Below the corner door of a robot's equipment box, something must close the gap to the deck and give the door's seal a seat.

Datum: the box's lower rear corner on the deck; x forward, y across, z up.

- The opening runs along y = 0 from the rear wall's face at x = 2, round a corner of 50 mm outside radius, and along x = 459 to a post at y = 101.
- The door's lower edge is at z = 10. A foam strip, 10 mm wide and 2 mm thick when squeezed, fills the space under it.
- A battery's foot begins at y = 33.
- The part rests on the deck. A worker may step on it: 1 kN.
- Dust and mop water on the deck.
- 120 a year.

The door's edge at 10 mm, less 2 mm of squeezed foam, puts the seat at 8 mm. A solid 8 mm plate gives that height directly and lies on the deck, so a worker's weight goes straight through it. A folded channel would need a joint or a rolled bend at the rounded corner.

It is one L-shaped piece of S235, laser-cut with the 50 mm corner in its outline and welded to the rear wall and the post. It ties those two together across the bottom of the opening.

A plate that only lies on the deck does not keep mop water out: water creeps under it toward the battery. So it is painted on all faces after welding, the underside too, and set down on a 3 mm bead of sealant along its whole length, which squeezes flat as the box is bolted down. The box's designer is asked to run the same 3 mm bead on round the box, under its walls and the far door's sill, which stand on the deck in the same way, or water comes in beside the plate.

The band is 25 mm wide. The seal needs 10 of that; the rest gives the weld length at both ends. The inner edge stays 8 mm from the battery's foot. At the corner the inner radius is 25 mm, which keeps the width even all the way round.

CAD program (OpenSCAD, mm):

```openscad
// Near door sill.

$fn = 192;

SHEET = 2;  // all covers; their threads are clinch nuts
GAP = 1;  // round a door
DECK_TOP = 290;
EDGE_H = 24;
EDGE_Z = 274;
DOOR_DEPTH = 25;  // from a door's face to its rebate or keeper
THIN_SEAL = 3;
SQUEEZED = 2 / 3;
SEAL_GAP = SQUEEZED * THIN_SEAL;
BOX_L = 459;
BOX_R = 50;
BOX_SEAM = 160;
BOX_DOOR_Y = [100, 562];  // hinge lines on the front
BOX_DOOR_Z = [EDGE_Z + EDGE_H + 2 * GAP - DECK_TOP, BOX_SEAM - GAP];  // the doors swing over the contact edge
SILL_T = BOX_DOOR_Z[0] - SEAL_GAP;

// Points on an arc about a centre, from angle a0 to a1.
function arc(centre, r, a0, a1, n = $fn / 4) =
    [for (i = [0 : n]) let (a = a0 + (a1 - a0) * i / n) centre + r * [cos(a), sin(a)]];

// Painted after welding, the underside too; it is set down on a bead of sealant.
module near_door_sill() {
    corner = [BOX_L - BOX_R, BOX_R];
    end_y = BOX_DOOR_Y[0] + GAP;

    linear_extrude(SILL_T)
        polygon(concat(
            [[SHEET, 0]],
            arc(corner, BOX_R, -90, 0),
            [[BOX_L, end_y], [BOX_L - DOOR_DEPTH, end_y]],
            arc(corner, BOX_R - DOOR_DEPTH, 0, -90),
            [[SHEET, DOOR_DEPTH]]
        ));
}

near_door_sill();
```
